Two braking resistors in a leg press each shed 237 W on average, and this part leads the air of two 80 mm fans down over them and out through slots in the floor beneath. With the datum on the floor midway between the resistors, their bracket covers x −141 to 163 and y ±97 (±101 at its four legs), their tops are 33 mm up, and the fans stand above them at y ±55 on M4 screws 71.5 mm apart; fixing points are on bracket feet 1 mm thick at x −119 and 141, y ±125. Frame bars limit the room to x −155 and 182, drive bases stand outside y ±119 from 40 mm up, and three cables leave upward at x 151, y 0 and ±78; 150 are needed a year.

Air takes the easiest way, so the resistors need a closed box open only at the bottom. I cut it from 1.5 mm 5052 aluminium, which sheds heat, and bend it to a lid with four walls and two feet.

The box is 320 mm long and 228 mm wide inside. That leaves 17 mm beside the bracket, 13 mm at its legs and 8 mm at its ends, so air passes over the resistors, down round the bracket and along its underside to the floor's slots. The lid's underside is 14.5 mm above the resistors. The box isn't quite tight: there is a 3.4 mm slit at each corner, and between the bracket's feet the rim stands 1 mm off the floor. That makes about 1600 mm² beside the 7600 mm² of the floor's sixteen 80 x 6 mm slots, so by area roughly a sixth of the air escapes into the machine, after it has passed the resistors. Aluminium tape over the corners would bring that to about a ninth.

Two 76 mm openings match the fans, with 6 mm holes round them for M4 rivet nuts, because the sheet is too thin to tap. Three 14 mm holes take grommets for the cables. The feet stick out 16.5 mm, low enough to pass under the drive bases, and share their four screws with the bracket.

The part in build123d (millimetres):

```python
"""Resistor shroud. The brief's datum lies at (405, 0, 90) here; z is up."""

from math import acos, sin, tan
from build123d import *

CASTOR_H = 78
SILL_T = 12
FRAME_Z = CASTOR_H + SILL_T  # top of the floor
RIVET_NUT = {4: (6, 10), 5: (7, 11)}  # hole and length; they give tube and sheet a full thread
CABLE_HOLE = 14
FAN_AT = (880, -155)
FAN = 80
FAN_HOLES = 71.5
RESISTORS, RESISTOR_LEADS = [(405, -55), (405, 55)], [(556, -78), (556, 78), (556, 0)]  # each under a fan; the third lead is the earth
RACK_T = 1
SHROUD_X, SHROUD_HALF, SHROUD_Z, SHROUD_T, SHROUD_FOOT = (256, 576), 114, 139, 1.5, 18  # it leads the fans' air over them, under their bracket, and out through the floor
CLEAR = {3: 3.4, 4: 4.5, 5: 5.5, 6: 6.6, 8: 9, 10: 11}


def grid(a, b):
    """The four corners of an a x b pattern of holes."""
    return [(i * a / 2, j * b / 2) for i in (-1, 1) for j in (-1, 1)]


def run(corners, closed=False):
    """Lines and tangent arcs through (x, y, radius) corners."""
    at, n, bends = [Vector(c[0], c[1]) for c in corners], len(corners), []
    for k, (p, (_, _, r)) in enumerate(zip(at, corners)):
        if not r:
            bends.append((p, None, p))
            continue
        a, b = (at[k - 1] - p).normalized(), (at[(k + 1) % n] - p).normalized()
        half = acos(a.dot(b)) / 2
        bends.append((p + a * (r / tan(half)), p + (a + b).normalized() * (r / sin(half) - r), p + b * (r / tan(half))))
    edges = []
    for k, (start, mid, end) in enumerate(bends):
        if mid is not None:
            edges.append(Edge.make_three_point_arc(start, mid, end))
        if (closed or k < n - 1) and (bends[(k + 1) % n][0] - end).length > 1e-6:
            edges.append(Edge.make_line(end, bends[(k + 1) % n][0]))
    return edges


def shifted(corners, by, closed=False):
    """The same run of corners, moved to its left."""
    at, n, out = [Vector(c[0], c[1]) for c in corners], len(corners), []
    for k, (p, (_, _, r)) in enumerate(zip(at, corners)):
        a = (p - at[k - 1] if closed or k else at[1] - p).normalized()
        b = (at[(k + 1) % n] - p).normalized() if closed or k < n - 1 else a
        q = p + Vector(-a.Y - b.Y, a.X + b.X) * (by / (1 + a.dot(b)))
        out.append((q.X, q.Y, r and r - by * (1 if a.cross(b).Z > 0 else -1)))
    return out


def upward(edges):
    face = Face(Wire(edges))
    return face if face.normal_at().Z > 0 else Face(Wire([e.reversed(reconstruct=True) for e in edges[::-1]]))


def outline(corners, inset=0):
    """The face inside a closed run of corners; to take an inset, they go anticlockwise."""
    return upward(run(shifted(corners, inset, True) if inset else corners, True))


def strip(corners, t):
    """The edge view of a sheet: thickness t on the right of the run."""
    return outline([*corners, *shifted(corners, -t)[::-1]])


def holes(spots, d, depth=None, on=Plane.XY):
    """Holes that go down from a plane; without a depth, right through."""
    with Locations(*[on.location * Pos(*s) for s in spots]):
        Hole(d / 2, depth)


SHROUD_SCREWS = [(x, s * (SHROUD_HALF + SHROUD_FOOT - 7)) for x in (SHROUD_X[0] + 30, SHROUD_X[1] - 30) for s in (-1, 1)]
FAN_SCREWS, SHROUD_FAN_SCREWS = ([(a + x, b + y) for a, b in fans for x, y in grid(FAN_HOLES, FAN_HOLES)] for fans in ([FAN_AT], RESISTORS))
SHROUD_UNDER, SHROUD_SOLE = SHROUD_Z - SHROUD_T, FRAME_Z + RACK_T
SHROUD_LINE = [(SHROUD_HALF + SHROUD_FOOT, SHROUD_SOLE, 0), (SHROUD_HALF, SHROUD_SOLE, 2 * SHROUD_T), (SHROUD_HALF, SHROUD_UNDER, SHROUD_T),
               (-SHROUD_HALF, SHROUD_UNDER, SHROUD_T), (-SHROUD_HALF, SHROUD_SOLE, 2 * SHROUD_T), (-SHROUD_HALF - SHROUD_FOOT, SHROUD_SOLE, 0)]
SHROUD_ENDS = [(SHROUD_X[1], SHROUD_SOLE, 0), (SHROUD_X[1], SHROUD_UNDER, SHROUD_T), (SHROUD_X[0], SHROUD_UNDER, SHROUD_T), (SHROUD_X[0], SHROUD_SOLE, 0)]
SHROUD_L, SHROUD_END_W = SHROUD_X[1] - SHROUD_X[0] - 2 * SHROUD_T, 2 * (SHROUD_HALF - 2 * SHROUD_T)
SHROUD_HOLES = [(RESISTORS, FAN - 4), (SHROUD_FAN_SCREWS, RIVET_NUT[4][0]), (RESISTOR_LEADS, CABLE_HOLE)]

with BuildPart() as shroud:
    with BuildSketch(Plane.YZ.offset(sum(SHROUD_X) / 2)):
        add(strip(SHROUD_LINE, SHROUD_T))
    extrude(amount=SHROUD_L / 2, both=True)
    with BuildSketch(Plane.XZ):
        add(strip(SHROUD_ENDS, SHROUD_T))
    extrude(amount=SHROUD_END_W / 2, both=True)
    holes(SHROUD_SCREWS, CLEAR[4], on=Plane.XY.offset(FRAME_Z))
    for spots, d in SHROUD_HOLES:
        holes(spots, d, on=Plane.XY.offset(SHROUD_Z))

result = shroud.part
```
